An open circuit board sits on an equipment shelf in a mobile machine. Give it a guard against dropped screws and stray leads during service.

From the board's centre at the shelf's top face: the board is 100 (x) by 80 (y), its underside 8 up, and it is 1.6 thick. Connectors stand in two rows along y ±33. They must be plugged and unplugged with the guard in place, so everything beyond y ±28 stays free. The board's four screws are at x ±45, y ±35. The shelf offers two M4 threads at x ±74, y 0.

There is no load but its own weight and the shaking of the road. The place is dry and closed. Yearly quantity: 100.

With the connector rows kept open, the guard only has to bridge the middle of the board. A hat of 1.5 mm DC01 steel does it: laser-cut, bent four times and powder coated, about 0.16 kg.

It is 52 long in y, so it ends at ±26 and leaves the connectors free. The board's own screws stay reachable too.

Inside it is 120 wide, 10 clear of the board on each side, so a bent leg can't touch a track. The inside height of 48 leaves 38 above the board. The two ends stay open, which also lets warm air out.

The feet turn outward to x ±83 and carry one hole each over the shelf's threads. The holes are 5.2 for M4 screws, and the 0.6 each way takes up the scatter of four bends.

The model, in build123d:

```python
"""Board cover."""

import math
from build123d import *

THIN = 1.5
BOARD_SIZE = (100, 80, 1.6)
BOARD_COVER_PITCH = 148


def anticlockwise(corners):
    corners = list(corners)
    area = sum(a[0] * b[1] - a[1] * b[0] for a, b in zip(corners, corners[1:] + corners[:1]))
    return corners if area > 0 else corners[::-1]


def turns(corners):
    """For each corner (x, y, radius): its point, the directions in and out, its radius, and 1 for a left turn or -1."""
    points = [Vector(*c[:2]) for c in corners]
    for k, (p, c) in enumerate(zip(points, corners)):
        a, b = (p - points[k - 1]).normalized(), (points[(k + 1) % len(points)] - p).normalized()
        yield p, a, b, c[2] if c[2:] else 0, math.copysign(1, a.cross(b).Z)


def outline(corners):
    """The face inside a polygon with rounded corners."""
    ends, edges = [], []
    for p, a, b, r, _ in turns(anticlockwise(corners)):
        reach = r * abs(a.cross(b).Z) / (1 + a.dot(b))
        ends.append((p - a * reach, a, p + b * reach, r))
    for k, (start, way, end, r) in enumerate(ends):
        edges.append(Edge.make_line(ends[k - 1][2], start))
        if r:
            edges.append(Edge.make_tangent_arc(start, way, end))
    return Face(Wire(edges))


def folded(points, t):
    """Section of bent sheet: the metal lies left of the points, and each inside radius is 1.25 t."""
    near, far = [], []
    for k, (p, a, b, _, hand) in enumerate(turns(points)):
        bend = 0 < k < len(points) - 1
        a, b = (a, b) if bend else (a, a) if k else (b, b)
        q = p + Vector(-a.Y - b.Y, a.X + b.X) * (t / (1 + a.dot(b)))
        near.append((p.X, p.Y, bend * t * (1.75 + hand / 2)))
        far.append((q.X, q.Y, bend * t * (1.75 - hand / 2)))
    return outline(near + far[::-1])


with BuildPart() as cover:
    with BuildSketch(Plane.XZ):
        add(folded(((-83, 0), (-60, 0), (-60, 48), (60, 48), (60, 0), (83, 0)), THIN))
    extrude(amount=BOARD_SIZE[1] / 2 - 14, both=True)
    with GridLocations(BOARD_COVER_PITCH, 0, 2, 1):
        Hole(5.2 / 2)

result = cover.part
```
